Three phase voltages have to get from a meter's screw terminals to its circuit board, each through a small conductor that carries up to 2 VA at 230 V, about 9 mA; with three in a meter, that is 120,000 a year. Take the terminal's screw as origin, y toward the incoming wire and z forward from the conductor's mid-plane, in mm: a plastic carrier offers a slot of 3.1 x 1.5 from its inner face, which draft brings from y -5.7 at its front edge to y -5.6 at the slot, to y 4.0, crossing a cage whose 3.7 wide window squeezes wires from 0.5 mm² up against the conductor with about 830 N. The board's back is at z 10.8, with a 2.6 solder hole at y -8 through its 1.6 thickness. Bars of other circuits, 3.2 wide, run at x ±9, and a pull on the wire must not reach the solder.

At 9 mA conductivity hardly matters, so the tag is brass strip, stamped and bent in a progressive die and tinned for clamping and soldering.

The blade under the screw is 3.0 mm wide and has 0.05 mm a side in the 3.1 mm slot. It leaves 0.7 mm in the cage window, less than the 0.8 mm of the thinnest wire. Near the carrier's inner face it widens to 3.2 mm, and this last 2 mm is pressed in, which holds the tag while the board is fitted. Behind that a 3.8 mm wide shoulder meets the carrier's face. When the wire is pulled outward, the shoulder takes the load and the solder joint does not.

The leg turns forward with an inside radius of 1.5 mm, one thickness. It stays 3.8 mm wide, 5.5 mm clear of the bars on either side, up to the board's back, where it steps down to a 1.8 mm pin. The step sets the board's distance, and the pin stands 1.4 mm out of the hole.

CAD program (build123d, mm):

```python
"""Voltage tag. Leads a voltage terminal to the main board"""

from build123d import *

BOARD_T = 1.6
TERMINAL_Y = 34.5
CARRIER_IN = 5.7
BAR_W, BAR_T, BAR_Z, BAR_OVER, BEND_R = 3.2, 1.5, 17, 3.9, 1.5
TAG_Y = 26.5
TAG_BLADE = 3
TAG_LEG = 3.8
TAG_PIN = 1.8
TAIL = 3
TAG_GRIP, TAG_STOP = -3.5, 0.05 - CARRIER_IN
MAIN_Z = 29.4
MAIN_BACK = MAIN_Z - BOARD_T
ON_FLOOR = (Align.CENTER, Align.CENTER, Align.MIN)
CUT = Mode.SUBTRACT


def tag_edge():
    """From the tip: the blade, the wider grip that is pressed into the carrier, and the shoulder that takes a wire's pull."""
    return [(TAG_BLADE / 2, BAR_OVER + 0.5), (TAG_BLADE / 2, TAG_GRIP + 0.5), (BAR_W / 2, TAG_GRIP), (BAR_W / 2, TAG_STOP), (TAG_LEG / 2, TAG_STOP)]


leg, shoulder = TAG_Y - TERMINAL_Y, MAIN_BACK - BAR_Z
with BuildPart() as tag:
    with BuildLine(Plane.YZ):
        FilletPolyline((BAR_OVER, 0), (leg, 0), (leg, shoulder + TAIL), radius=BEND_R + BAR_T / 2)
    with BuildSketch(Plane.XZ.offset(-BAR_OVER)):
        Rectangle(TAG_LEG, BAR_T)
    sweep()
    with BuildSketch():
        Polygon(*tag_edge(), (TAG_LEG, BAR_OVER), align=None)
        mirror(about=Plane.YZ)
    extrude(amount=BAR_T, both=True, mode=CUT)
    with Locations((0, leg, shoulder)), GridLocations(BAR_W + TAG_PIN, 1, 2, 1):
        Box(BAR_W, 2 * BAR_T, TAIL, align=ON_FLOOR, mode=CUT)

result = tag.part
```
